One upright pin carries two cabinet doors, one above the other. It passes three level plates, each 4.76 mm thick, with their tops 410 mm apart. Plates and door bushes have 8.1 mm bores; each bore has a 0.8 mm chamfered mouth underneath. The outermost plate faces are 824.8 mm apart, and covers close both ends there.

The pin is pushed in from below, blind, through seven bores in turn. For service it must be drawn out upward, with only its upper end in reach.

The worst load comes from an open door pushed against its stop: 1.29 kN sideways in a bush 9.25 mm long that stands directly on a plate. The doors swing many times a day, in a room that is wiped with disinfectant. We need 400 pins a year.

A plain pin is enough, since the covers keep it in. It is bright stainless 304 bar of 7.94 mm, cut to 824 mm, ±0.3 mm, which gives about 0.8 mm of play between the covers. A pin flush with the outer plates, 824.76 mm long, has no end play: cut only 0.3 mm too long, it holds a cover off its plate. The bar's own surface is the bearing surface, so nothing is turned along its length. In 8.1 mm bores it has 0.16 mm of play, which lets it find its way through seven of them.

Both ends have 1.5 mm chamfers. With the bores' 0.8 mm mouths the pin still enters when it is about 2 mm off line. The upper end is tapped M4, 9 mm deep, for a screw to pull on.

Shear is only 1,290 / 49.5 = 26 MPa. Bending is closer: between the middle of the bush and the middle of the plate lie 7 mm, so 9,030 Nmm on 49.1 mm³ give 184 MPa. Annealed 304 yields at little over 200, so this is to be tested.

The part in CadQuery (millimetres):

```python
"""Hinge rod. Lies between two covers. With the upper one off, a screw in its upper end draws it out."""

import math
import cadquery as cq

SHELF_T = 4.76
TIER = 410
HINGE_ROD_D = 7.938
ROD_LEAD = 1.5
HINGE_ROD_PLAY = 0.76  # endways, so that a rod cut a little long holds no cover off its plate
PITCH = {3: 0.5, 4: 0.7, 5: 0.8, 6: 1, 8: 1.25, 10: 1.5}


def tan(degrees):
    return math.tan(math.radians(degrees))


def turned(*outline):
    """A body of revolution about z from (radius, z) points."""
    return cq.Workplane("XZ").polyline(outline).close().revolve(360, (0, 0), (0, 1))


def drilled_depth(size, depth):
    return depth + 3 * PITCH[size]


def blind_thread(size, depth):
    """A tapped hole from z = 0 down, with the tap drill's point under it."""
    core, deep = round(size - PITCH[size], 1) / 2, drilled_depth(size, depth)
    return turned((0, 0), (size / 2, 0), (size / 2, -depth), (core, -depth), (core, -deep), (0, -deep - core / tan(59)))


HINGE_ROD_L, HINGE_ROD_THREAD = 2 * TIER + SHELF_T - HINGE_ROD_PLAY, 9

rod = (
    cq.Workplane("XY")
    .circle(HINGE_ROD_D / 2)
    .extrude(-HINGE_ROD_L)
    .edges("%CIRCLE")
    .chamfer(ROD_LEAD)
    .cut(blind_thread(4, HINGE_ROD_THREAD))
)

result = rod
```
